- Takes a servo motor's turn to the wheel that feeds a robot's first reducer.
- Datum: the motor's flange face, with plus along the shaft.
- Shaft: 22 mm diameter, from a shoulder at 7 mm to its end at 37 mm, with a 6 × 6 mm key.
- Wheel: 84 teeth, module 1.5, pressure angle 20°, between 22 and 36 mm. Its axis is 84 mm away.
- Torque 12.7 N m rated and 25 N m peak, up to 3,000 rpm, reversing all day. Backlash in the mesh: 0.15 mm.
- The pinion is fitted to the motor on the bench and must not creep along the shaft afterwards.
- Greased, enclosed. 300 a year.

Centre distance and module leave no choice of teeth: 2 × 84 / 1.5 − 84 = 28. They are 16 mm wide, from 21 to 37 mm, so they cover the wheel with 1 mm over at each side.

Peak torque puts 25 / 0.021 = 1,190 N on a tooth, about 160 MPa at its root. The load reverses constantly at high speed, so the pinion is hobbed from 16MnCr5, then case-hardened and ground.

A hub of 37 mm diameter fills the 14 mm up to the shaft's shoulder, which fixes the position. It is slimmer than the tooth roots at 38.25 mm, so the hob runs out freely.

The keyway goes right through the 22 mm bore and leaves 4.8 mm of hub above it. An M5 set screw opposite the key stops any creep. The hub stays soft, so that its thread can be cut cleanly.

The model, in FreeCAD:

```python
"""Swivel pinion. z = 0 is the motor's flange face and the shaft points to -z, so the brief's 7 to 37 mm are z = -7 to -37."""

import math
import FreeCAD as App
import Part
from FreeCAD import Vector


def polar(radius, angle):
    return Vector(radius * math.cos(math.radians(angle)), radius * math.sin(math.radians(angle)), 0)


def involute(angle):
    return math.tan(angle) - angle


KEYS = {22: (6, 6, 3.5)}  # shaft: DIN 6885 key's width, height, depth
PRESSURE = math.radians(20)
MODULE, MOTOR_BACKLASH = 1.5, 0.15
SWIVEL_TEETH = (28, 84)
PINION_SCREW, PINION_SCREW_Z = (5, 6), -12  # the set screw in each pinion's hub


def involute_outline(count, module, pressure, thickness, root, tip):
    """Teeth of that thickness on the pitch circle, between two radii; one stands on +x."""
    pitch = module * count / 2
    base = pitch * math.cos(pressure)
    low = max(base, root)
    middle = 0.6 * low + 0.4 * tip

    def half(radius):
        return math.degrees(thickness / 2 / pitch + involute(pressure) - involute(math.acos(min(1, base / radius))))

    edges = []
    for at in (360 * k / count for k in range(count)):
        if low > root:
            edges.append(Part.LineSegment(polar(root, at - half(low)), polar(low, at - half(low))).toShape())
        edges.append(Part.Arc(*(polar(r, at - half(r)) for r in (low, middle, tip))).toShape())
        edges.append(Part.LineSegment(polar(tip, at - half(tip)), polar(tip, at + half(tip))).toShape())
        edges.append(Part.Arc(*(polar(r, at + half(r)) for r in (tip, middle, low))).toShape())
        if low > root:
            edges.append(Part.LineSegment(polar(low, at + half(low)), polar(root, at + half(low))).toShape())
        edges.append(Part.LineSegment(polar(root, at + half(low)), polar(root, at + 360 / count - half(low))).toShape())
    return Part.Face(Part.Wire(edges))


def spur_gaps(count, start, end):
    pitch = MODULE * count / 2
    teeth = involute_outline(count, MODULE, PRESSURE, (math.pi * MODULE - MOTOR_BACKLASH) / 2, pitch - 1.25 * MODULE, pitch + MODULE + 0.1)
    teeth.translate(Vector(0, 0, start))
    disc = Part.makeCylinder(pitch + 2 * MODULE, end - start, Vector(0, 0, start))
    return disc.cut(teeth.extrude(Vector(0, 0, end - start)))


def keyway_top(shaft):
    width, height, depth = KEYS[shaft]
    return shaft / 2 - depth + height + 0.2


count = SWIVEL_TEETH[0]
start, shoulder, end = -37, -21, -7
shaft = 22
bore, hub, tip = shaft / 2, 37 / 2, MODULE * (count + 2) / 2
edge = 0.5

# Half section (radius, z)
section = [
    (tip - edge, start), (tip, start + edge),
    (tip, shoulder - edge), (tip - edge, shoulder),
    (hub, shoulder),
    (hub, end - edge), (hub - edge, end),
    (bore + edge, end), (bore, end - edge),
    (bore, start + edge), (bore + edge, start),
]
profile = Part.makePolygon([Vector(r, 0, z) for r, z in section + section[:1]])
gear = Part.Face(profile).revolve(Vector(0, 0, 0), Vector(0, 0, 1), 360)

width = KEYS[shaft][0]
keyway = Part.makeBox(keyway_top(shaft), width, end + 1 - start, Vector(0, -width / 2, start))
gear = gear.cut(keyway)

size, length = PINION_SCREW
screw_hole = Part.makeCylinder(size / 2, length + 5, Vector(-bore - length - 3, 0, PINION_SCREW_Z), Vector(1, 0, 0))
gear = gear.cut(screw_hole)

gear = gear.cut(spur_gaps(count, start, shoulder))

result = gear.removeSplitter()
Part.show(result)
```
